High on each side of a robot's liquid tank, a plastic guide stops the tank from swaying. This bracket holds that guide on the frame's upright.

Datum: the M5 screw's axis where it leaves the upright's flat inner face; x points to the tank, z up.

- The M5 × 10 screw comes from inside the upright, whose wall is 3.6 mm thick. No nut can be held on the tank's side.
- The guide is 5 mm thick and 30 mm wide here. It lies level, with its underside at z = −22.9, and is held from above by M4 × 10 screws at x = 20 and 40.
- The tank's side is at x = 62.5. Keep 10 mm clear of it, since the tank is lifted past.
- The tank pushes the guide toward the upright with up to 40 N.
- Mist and splashes. 1,200 a year.

An L does the job: one leg flat on the upright, one level under the guide. I saw it as a 30 mm slice of 6 mm aluminium angle, so there is nothing to bend, and anodise it against the mist.

Six millimetres is thick enough to tap, which removes the nuts: M5 in the upright leg, where the screw has 6.4 mm left after the wall, and two M4 in the level leg, where 5 mm is left after the guide.

The level leg reaches 50 mm, 10 mm past the outer screw, and ends 12.5 mm short of the tank. The upright leg is 40 mm high. The guide's push arrives within that height, so it presses the leg against the upright and hardly loads the screw.

CAD program (FreeCAD, mm):

```python
"""Upper strut. Its origin lies on the upright's inner face at the level leg's underside, 28.9 below the brief's datum, the M5 screw's axis."""

import FreeCAD as App
import Part
from FreeCAD import Vector

RIGHT = Vector(1, 0, 0)
UP = Vector(0, 0, 1)
LEAN = 15
LOOP = App.Placement(Vector(0, -135, 303), App.Rotation(RIGHT, -LEAN))
OPENING = 216
MOUNT_Y = 30
MOUNT_FIRST = 206
MOUNT_PITCH = 76
MOUNT_COUNT = 7
MOUNTS = [MOUNT_FIRST + k * MOUNT_PITCH for k in range(MOUNT_COUNT)]
UPPER_MOUNT = MOUNTS[4]
ARM_Z, ARM_T, ARM_END, ARM_W, ARM_TOP, ARM_SCREWS = 759, 6, 166, 30, 799, (176, 196)

ARM_SCREW_Z = LOOP.multVec(Vector(0, MOUNT_Y, UPPER_MOUNT)).z

reach, high = OPENING - ARM_END, ARM_TOP - ARM_Z
corners = [(0, 0), (reach, 0), (reach, ARM_T), (ARM_T, ARM_T), (ARM_T, high), (0, high), (0, 0)]
outline = Part.makePolygon([Vector(x, -ARM_W / 2, z) for x, z in corners])
strut = Part.Face(outline).extrude(Vector(0, ARM_W, 0))

bores = [Part.makeCylinder(5 / 2, ARM_T, Vector(0, 0, ARM_SCREW_Z - ARM_Z), RIGHT)]
for x in ARM_SCREWS:
    bores.append(Part.makeCylinder(4 / 2, ARM_T, Vector(OPENING - x, 0, 0), UP))
strut = strut.cut(bores)

result = strut
Part.show(result)
```
